Crews pull a 310 kg battery tray sideways out of a cart on slides. We want one part on its front that gives a grip and also locks the tray in.

Measure from the middle of the tray's front face and from its underside. The tray is 826 mm wide and 150 high; its corners are open, so the front sheet itself ends at ±400. The bay is 892 wide between its walls. Frame blocks tapped M12 stand at ±432, height 125, with their faces level with the tray's front. The slides are shimmed, so the tray may sit up to 3 to either side. A cover hangs 49 in front of the tray.

Two gloved hands or a hook must fit. In a sudden sideways stop the lock holds about 0.9 kN. It must be impossible to push the tray in with this face first. Indoor use, 80 a year.

Grip and lock can be one strip across the tray's front. I use S235, 6 thick and 40 wide, laser-cut, folded and welded to the tray.

The middle 300 is raised by 32 for gloved fingers or a hook. Its outer surface is 38 from the tray, which leaves 11 to the cover. Sloping legs lead back to flat ends, so the bends are gentle.

The strip is 904 long. Its ends overlap the frame blocks and take two M12 bolts, which hold the 0.9 kN easily. As the bay is only 892 wide, the ends also stop the tray from entering with its front first.

The bolt holes are slots, 13.5 high and 19.5 long. They accept the 3 mm of side adjustment each way, so the slides set the tray's position and the lock does not pull it across.

The part in CadQuery (millimetres):

```python
"""Tray handle. A bow for two hands or a hook; its ends lock the tray, and keep it from going in the wrong way round.
The origin lies on the tray's front, 125 above its underside; y points up and z away from the tray."""

import math

import cadquery as cq

SHIM_T = 3
TRAY_L = 826
TRAY_T = 6
SLIDE_W = 30
WALL_X = TRAY_L / 2 + SLIDE_W + SHIM_T
TRAY_STOP, HANDLE_RISE = (28, 40, 25), 32
LOCK_BOLT_X = WALL_X - TRAY_STOP[0] / 2
CLEAR = {3: 3.2, 4: 4.5, 5: 5.5, 6: 6.6, 8: 9, 12: 13.5, 16: 17.5, 20: 22}


def both_ways(half):
    """The corners of a symmetric outline, from those of one half."""
    return half + [(-x, y) for x, y in reversed(half)]


END_X = LOCK_BOLT_X + 20
MITRE = TRAY_T * math.tan(math.radians(45 / 2))  # the bends are 45 degrees

near = both_ways([(-END_X, 0), (-150 - HANDLE_RISE, 0), (-150, HANDLE_RISE)])
far = both_ways([
    (-END_X, TRAY_T),
    (-150 - HANDLE_RISE - MITRE, TRAY_T),
    (-150 - MITRE, HANDLE_RISE + TRAY_T),
])

part = cq.Workplane("XZ").polyline(near + far[::-1]).close().extrude(TRAY_STOP[1] / 2, both=True)

# inside of the bends, then outside
part = (
    part.edges("|Y")
    .filter(lambda e: abs(e.Center().x) < LOCK_BOLT_X and 1 < e.Center().z < HANDLE_RISE + TRAY_T - 1)
    .fillet(TRAY_T)
)
part = (
    part.edges("|Y")
    .filter(lambda e: abs(e.Center().x) < LOCK_BOLT_X and not 1 < e.Center().z < HANDLE_RISE + TRAY_T - 1)
    .fillet(2 * TRAY_T)
)

slots = (
    cq.Workplane("XY")
    .rarray(2 * LOCK_BOLT_X, 1, 2, 1)
    .slot2D(2 * SHIM_T + CLEAR[12], CLEAR[12])
    .extrude(TRAY_T)
)

result = part.cut(slots)
```
